On the carriage of a heavy robot track, a thick side plate hangs 281.9 mm down from a deck that overhangs it outward by 150.5 mm; this brace is welded into the outer corner between the two and keeps the side plate from swinging. Up to 52 kN comes up into each side plate 93 mm inside its middle, and four braces share that; allow double for a hard stop. Measured along the track, the screws' counterbores in the side plate leave 164 mm free for it, and the yearly need is 160.

52 kN at 93 mm makes 4.8 kN·m on a side plate. Two gussets and two end ribs share it, so each takes 1.2 kN·m, or 2.4 in a hard stop. A flat triangle in the corner does this with the least steel.

I laser-cut it from 19.05 mm S355 plate, 148 wide under the deck and 275.9 down the side plate. It stops 2.5 short of the deck's edge and 6 short of the side plate's lower edge. That is too little for a fillet with 8 mm legs to turn round its ends, so the welds on both faces stop 10 mm before each tip. Under the deck they are then 123 mm long, and with two throats of 5.6 mm, 2.4 kN·m over 2 × 5.6 × 123² / 6 gives 85 N/mm² in them, which fillets on S355 bear easily. Along the deck 133 mm is left after the corner cut: 2.4 kN·m over 19.05 × 133² / 6 gives 43 N/mm².

The inner corner is cut off by 15 mm, so that the brace passes over the weld between deck and side plate. Both tips end in 8 mm flats, since a sharp point would burn away under the laser. Tumbling breaks the edges before it is welded and painted.

CAD program (CadQuery, mm):

```python
"""Gusset."""

import cadquery as cq

DECK_T = 38.1
DECK_Z = 530
DECK_UNDER = DECK_Z - DECK_T
CHEEK_Z = 210
RIB_T = 19.05
RIB_W = 148


def make_gusset():
    low = CHEEK_Z + 6 - DECK_UNDER
    return (
        cq.Workplane("XY")
        .polyline([(0, -15), (0, low), (8, low), (RIB_W, -8), (RIB_W, 0), (15, 0)])
        .close()
        .extrude(RIB_T)
    )


result = make_gusset()
```
